Where a 6 mm round lead leaves a gripper on a robot's wrist, it needs a flexible sleeve that spreads the bending and keeps dust out. Two half shells close round the sleeve: measured outward from the shoulder that holds it, z = 0, they offer a 9.0 mm bore for 4 mm, and behind the shoulder a pocket of 11.7 mm diameter, 1.7 mm deep. Pull on the lead is taken by ribs further in, and the lead is bonded into the sleeve; outside the shells nothing limits its length. It works indoors up to 40 °C, and 400 are needed a year.

The sleeve must bend with the lead, seal in a split bore and stay in its pocket. Chloroprene rubber does all three in one piece, pressed in a simple cavity over a core pin that forms the 6 mm bore.

The outside is 9.5 mm, so the 9.0 mm shells squeeze it by 0.5 mm and close the gap. That leaves a wall of 1.75 mm. It is 32.5 mm long from the shoulder, of which 28.5 mm stand outside and share the bend.

A collar of 11.5 × 1.5 mm sits in the pocket with 0.2 mm to spare in depth and diameter. It reaches 1.25 mm beyond the edge of the 9.0 mm bore, so the sleeve cannot slip out. The outer end is rounded by 0.6 mm. There are no undercuts, as the collar lies at the end where the mould opens.

The model, in CadQuery:

```python
"""Strain relief. Along z from the collar's bearing face."""

import cadquery as cq

BASE_D = 95
CABLE_D = 6
RELIEF_D, RELIEF_OUT = 9.5, 28.5
COLLAR_D = 11.5
COLLAR_L = 1.5
COLLAR_X = 43.5
RELIEF_L = BASE_D / 2 + RELIEF_OUT - COLLAR_X

relief = (
    cq.Workplane("XY")
    .circle(RELIEF_D / 2)
    .extrude(RELIEF_L)
    .faces(">Z")
    .edges()
    .fillet(0.6)
)
collar = cq.Workplane("XY").circle(COLLAR_D / 2).extrude(-COLLAR_L)

result = relief.union(collar).faces(">Z").workplane(origin=(0, 0, 0)).hole(CABLE_D)
```
